A delivery robot looks for stairs with four small floor sensors, each on its own bracket: 4,000 a year. The bracket stands on a level plate that has two M3 nuts, 24 mm apart; the screws go in from above.

The sensor is 20 x 12 x 8 mm, weighs 4 g and has two M3 clearance holes 28 apart in 2 mm ears. It must look 30 degrees below the horizontal, away from the nuts. The middle of its back belongs 27 mm ahead of the line through the nuts and 14 mm above the plate. On the front pair that puts the eye 260 mm above the floor, and the spot it sees should stay within 20 mm along the floor. Indoor air, slight vibration.

With a 4 g sensor, angle counts and load doesn't. One degree of error moves the spot by 260 x 0.0175 / sin² 30° = 18 mm, so an ordinary bend held to one degree is good enough and no adjuster is needed.

That makes it a laser-cut steel strip with a single 60 degree bend, zinc plated. The leaf leans away from the foot, so a driver reaches both foot screws from straight above.

The sheet is 2.28 mm thick for the sake of the threads: the sensor's M3 screws get four and a half turns directly in the leaf, without nuts behind it. A width of 37 mm leaves 4.5 mm from each thread's centre to the edge. The foot is 24 long, with its 3.4 mm holes 19 mm from the bend line, well clear of the bend.

The model, in OpenSCAD:

```openscad
/* Sensor bracket. The origin lies on the plate at the bend line, 19 ahead of the line through the nuts; y points ahead and z up. */

$fn = 96;
eps = 0.01;

SIDES = [-1, 1];
GA13 = 2.28;
CLEAR = 3.4;  // M3, ISO 273 medium
CLIFF_DIP = 30;
CLIFF_PITCH = 28;
CLIFF_RISE = 16;
CLIFF_FEET = [[-12, -19], [12, -19]];

bend = 90 - CLIFF_DIP;
tip = (CLIFF_RISE + 7) * [cos(bend), sin(bend)];

function arc(centre, r, from, to, steps = 16) =
    [for (i = [0:steps]) let (a = from + (to - from) * i / steps) centre + r * [cos(a), sin(a)]];

// Section of bent sheet: one face runs from [back, 0] through the origin to the tip, and the metal lies to its left.
module folded(back, tip, t) {
    centre = [-2 * t * tan(bend / 2), 2 * t];
    polygon(concat(
        [[back, 0]],
        arc(centre, 2 * t, -90, bend - 90),
        [tip, tip + t * [-sin(bend), cos(bend)]],
        arc(centre, t, bend - 90, -90),
        [[back, t]]
    ));
}

module cliff_seat() {
    rotate([-90 - CLIFF_DIP, 0, 0]) translate([0, -CLIFF_RISE, 0]) children();
}

difference() {
    rotate([90, 0, 90])
        linear_extrude(height = CLIFF_PITCH + 9, center = true)
            folded(CLIFF_FEET[0][1] - 5, tip, GA13);

    for (p = CLIFF_FEET)
        translate([p[0], p[1], -eps])
            cylinder(d = CLEAR, h = GA13 + 2 * eps);

    cliff_seat()
        for (s = SIDES)
            translate([s * CLIFF_PITCH / 2, 0, -GA13 - eps])
                cylinder(d = 3, h = GA13 + 2 * eps);
}
```
